Design the hub that joins a rubber tyre to a gearmotor's shaft on a small classroom robot. Measure z outward from the tyre's inner side.

- Shaft: 3 mm diameter, 2.5 mm over its flat. The flat begins with a step at z = −1 and runs to the shaft's end at z = 8. The motor's fixed bush ends at z = −1.2 and must not be rubbed.
- Tyre: 7 mm wide, for a 26 mm seat, with an inner groove 1.8 mm wide and 0.7 mm deep at mid-width.
- Torque reaches 0.06 N m at stall; the floor pushes with up to 11 N.
- The wheel must run without wobble or rattle, and go on by hand press with no loose fastener.
- Yearly need: 10,000.

The hub is moulded in ABS and pressed on. Its boss stands 1 mm inward of the rim and stops on the shaft's step, which leaves 0.2 mm to the bush and sets the wheel's position without a gauge.

The D bore is 3.1 mm, so it slides on easily. Two crush ribs along its round side rise from nothing to 0.1 mm of grip and wedge the shaft's flat against the bore's, which removes the rattle. At stall the flat takes 60 N mm / 0.75 mm = 80 N over half its width, 1.1 × 8 mm: 9 MPa on average, which ABS bears.

A ridge 0.7 mm high fills the tyre's groove. The mould parts at that ridge, so the rim drafts away to both sides and the tyre hides the parting line. The web is 1.5 mm thick, cut to three spokes, each with a rib 2.8 mm deep behind it for stiffness.

The part in CadQuery (millimetres):

```python
"""Wheel hub. Its inner side lies on z = 0."""

from math import radians, tan
import cadquery as cq

MOTOR_X = 33.6
SHAFT_D = 3
SHAFT_FLAT = 2.5
FLAT_AT = 1  # the step where the shaft's flat begins
DRAFT, ROOT_R = 1, 0.5  # draft in degrees, and radius of inner corners
CRUSH_W = 0.4
WHEEL_X, WHEEL_W = 35.6, 7
RIM_D, RIM_WALL, WEB_T = 26, 1.3, 1.5
RIDGE_H, RIDGE_W = 0.7, 1.8  # keeps the tyre on
BOSS_D, BORE_PLAY, BORE_LEAD = 6, 0.1, 0.3
BOSS_OUT = WHEEL_X - MOTOR_X - FLAT_AT  # the boss stops on the step of the shaft's flat, clear of the bush
BORE_RIB_ANGLE, BORE_GRIP = 60, 0.1  # two crush ribs rise along the whole bore, and wedge the shaft's flat against the bore's
RIM_RIBS, RIM_RIB_D = 6, 1.2
SPOKES, SPOKE_W, SPOKE_RIB_T, SPOKE_RIB_H = 3, 2.6, 1.2, 2.8
OPENING_R, OPENING_CORNER = (3.7, 10), 2.2


def shaft_section(diameter):
    """The gearmotor's D shaft, or a bore for it with the flat in the same place."""
    return (
        cq.Sketch()
        .circle(diameter / 2)
        .push([(0, SHAFT_FLAT)])
        .rect(SHAFT_D, SHAFT_D, mode="s")
        .reset()
    )


rim, web, lean = RIM_D / 2, WHEEL_W - WEB_T, tan(radians(DRAFT))
shoulder = (WHEEL_W - RIDGE_W) / 2
ridge = [
    (rim, shoulder),
    (rim + RIDGE_H, shoulder),
    (rim + RIDGE_H - RIDGE_W * lean, shoulder + RIDGE_W),
    (rim, shoulder + RIDGE_W),
]
bore = cq.Workplane("XY").placeSketch(shaft_section(SHAFT_D + BORE_PLAY)).extrude(WHEEL_W, both=True)
mouth = (SHAFT_D + BORE_PLAY) / 2 + BORE_LEAD

# on the round side only: the flat side is the stop
lead_in = cq.Workplane(
    obj=cq.Solid.makeCone(mouth, mouth - 2 * BORE_LEAD, 2 * BORE_LEAD, cq.Vector(0, 0, -BOSS_OUT))
).cut(
    cq.Workplane("XY", origin=(0, SHAFT_FLAT - SHAFT_D / 2, -BOSS_OUT))
    .box(2 * mouth, mouth, 2 * BORE_LEAD, centered=(True, False, False))
)

section = [
    (0, -BOSS_OUT),
    (BOSS_D / 2, -BOSS_OUT),
    (BOSS_D / 2 + (web + BOSS_OUT) * lean, web),
    (rim - RIM_WALL - web * lean, web),
    (rim - RIM_WALL, 0),
    (rim - shoulder * lean, 0),
    *ridge,
    (rim - shoulder * lean, WHEEL_W - 0.3),
    (rim - 0.3, WHEEL_W),
    (0, WHEEL_W),
]
hub = (
    cq.Workplane("XZ")
    .polyline(section)
    .close()
    .revolve(360, (0, 0, 0), (0, 1, 0))
    .edges("%CIRCLE")
    .filter(lambda e: abs(e.Center().z - web) < 0.01)
    .fillet(ROOT_R)
)

spoke_ribs = (
    cq.Workplane("XY", origin=(0, 0, web))
    .polarArray((BOSS_D / 2 + rim - RIM_WALL) / 2, 0, 360, SPOKES)
    .rect(rim - BOSS_D / 2, SPOKE_RIB_T)
    .extrude(-SPOKE_RIB_H)
)
rim_rib = cq.Solid.makeCone(RIM_RIB_D / 2, RIM_RIB_D / 2 + web * lean, web)
rim_ribs = (
    cq.Workplane("XY")
    .polarArray(rim - RIM_WALL, 180 / RIM_RIBS, 360, RIM_RIBS)
    .eachpoint(lambda loc: rim_rib.moved(loc), True)
)
hub = hub.union(spoke_ribs).union(rim_ribs)

openings = (
    cq.Sketch()
    .circle(OPENING_R[1])
    .circle(OPENING_R[0], mode="s")
    .parray(rim / 2, 0, 360, SPOKES)
    .rect(rim, SPOKE_W, mode="s")
    .reset()
    .vertices()
    .fillet(OPENING_CORNER)
    .reset()
)
hub = hub.cut(cq.Workplane("XY", origin=(0, 0, web)).placeSketch(openings).extrude(WEB_T))
hub = hub.cut(bore)

bore_rib = cq.Solid.makeCone(CRUSH_W / 2 - BORE_GRIP, CRUSH_W / 2, BOSS_OUT + WHEEL_W)
bore_ribs = (
    cq.Workplane("XY", origin=(0, 0, -BOSS_OUT))
    .polarArray(SHAFT_D / 2 - BORE_GRIP + CRUSH_W / 2, -90 - BORE_RIB_ANGLE, 2 * BORE_RIB_ANGLE, 2)
    .eachpoint(lambda loc: bore_rib.moved(loc), True)
)
result = hub.union(bore_ribs).cut(lead_in)
```
